- Closes the side of a round padded seat and holds its cover down. Datum: the underside of the seat board.
- Board: plywood, 343 mm across and 18 mm thick, lower rim rounded to 5 mm. Staples with 12.8 mm crowns go in from below on a 161 mm radius, 32 of them.
- Above the board: foam, flush with it and leaning in 2 mm toward the top.
- Upper neighbour: a vinyl top whose skirt, 341 mm across, ends 77 mm above the datum. The two are sewn together there.
- Under the board, bracket arms reach out to a 130 mm radius.
- The finished seat is 345 mm across. No raw edge may show.
- Wiped clean of sweat; 20,000 a year.

The side is a plain cylinder, so its cover can be a straight strip of 1 mm soft PVC, die-cut with little waste: π × 344 = 1,081 mm long and about 105 mm wide. Its ends meet in one seam at the back.

The top edge is folded inward, which hides the raw cut, and stands 83 mm above the board's underside. It overlaps the top's skirt by 6 mm, with a row of stitching 3 mm below the fold.

The lower edge turns 18 mm under the board. That leaves room for the staples and stays more than 20 mm clear of the bracket's arms. Turned inward, the edge has 2π × 18 = 113 mm too much length and would pucker. Sixty-four round notches, 8 mm across, let it lie flat. They stop 3.5 mm short of the staple line, so the staples always hold whole cloth.

CAD program (FreeCAD, mm):

```python
"""Cover band. A flat strip sewn into a ring; its top edge is folded in at the seam, its notched edge pulled under the board."""

import math

import FreeCAD as App
import Part
from FreeCAD import Vector

SEAT_D = 345
SEAM_H = 83
COVER_T, SEAM_LAP, TURN_UNDER = 1, 6, 18
STITCH_DOWN, STITCH_R = 3, 0.3  # the top-stitching draws a line below the fold
GATHERS, GATHER_R = 64, 4  # notches that let the turned edge lie flat
BOARD_EDGE = 5
BOARD_R = SEAT_D / 2 - COVER_T

ORIGIN, AXIS = Vector(0, 0, 0), Vector(0, 0, 1)


def bend_middle(radius):
    """Middle of the quarter bend around the board's lower edge."""
    reach = radius * math.sqrt(0.5)
    return Vector(BOARD_R - BOARD_EDGE + reach, 0, BOARD_EDGE - reach)


under_outer = Vector(BOARD_R - BOARD_EDGE, 0, -COVER_T)
side_bottom = Vector(SEAT_D / 2, 0, BOARD_EDGE)
stitch_bottom = Vector(SEAT_D / 2, 0, SEAM_H - STITCH_DOWN - STITCH_R)
stitch_middle = Vector(SEAT_D / 2 - STITCH_R, 0, SEAM_H - STITCH_DOWN)
stitch_top = Vector(SEAT_D / 2, 0, SEAM_H - STITCH_DOWN + STITCH_R)
fold_outer = Vector(SEAT_D / 2, 0, SEAM_H - COVER_T)
fold_top = Vector(BOARD_R, 0, SEAM_H)
fold_inner = Vector(BOARD_R - COVER_T, 0, SEAM_H - COVER_T)
board_side = Vector(BOARD_R, 0, BOARD_EDGE)
board_under = Vector(BOARD_R - BOARD_EDGE, 0, 0)

lap = Part.makePolygon([
    fold_inner,
    Vector(BOARD_R - COVER_T, 0, SEAM_H - SEAM_LAP),
    Vector(BOARD_R, 0, SEAM_H - SEAM_LAP),
    board_side,
])
turned_edge = Part.makePolygon([
    board_under,
    Vector(BOARD_R - TURN_UNDER, 0, 0),
    Vector(BOARD_R - TURN_UNDER, 0, -COVER_T),
    under_outer,
])

profile = Part.Wire(
    [
        Part.Arc(under_outer, bend_middle(BOARD_EDGE + COVER_T), side_bottom).toShape(),
        Part.LineSegment(side_bottom, stitch_bottom).toShape(),
        Part.Arc(stitch_bottom, stitch_middle, stitch_top).toShape(),
        Part.LineSegment(stitch_top, fold_outer).toShape(),
        Part.Arc(fold_outer, fold_top, fold_inner).toShape(),
    ]
    + lap.Edges
    + [Part.Arc(board_side, bend_middle(BOARD_EDGE), board_under).toShape()]
    + turned_edge.Edges
)

# the strip's ends meet in a seam at the back
band = Part.Face(profile).revolve(ORIGIN, AXIS, 360)

notch = Part.makeCylinder(
    GATHER_R, 2 * COVER_T, Vector(-(BOARD_R - TURN_UNDER), 0, -COVER_T)
)
notches = [notch.rotated(ORIGIN, AXIS, i * 360 / GATHERS) for i in range(GATHERS)]

# half a step round, so that the X axis runs between two notches
result = band.cut(notches).rotated(ORIGIN, AXIS, 180 / GATHERS)
Part.show(result)
```
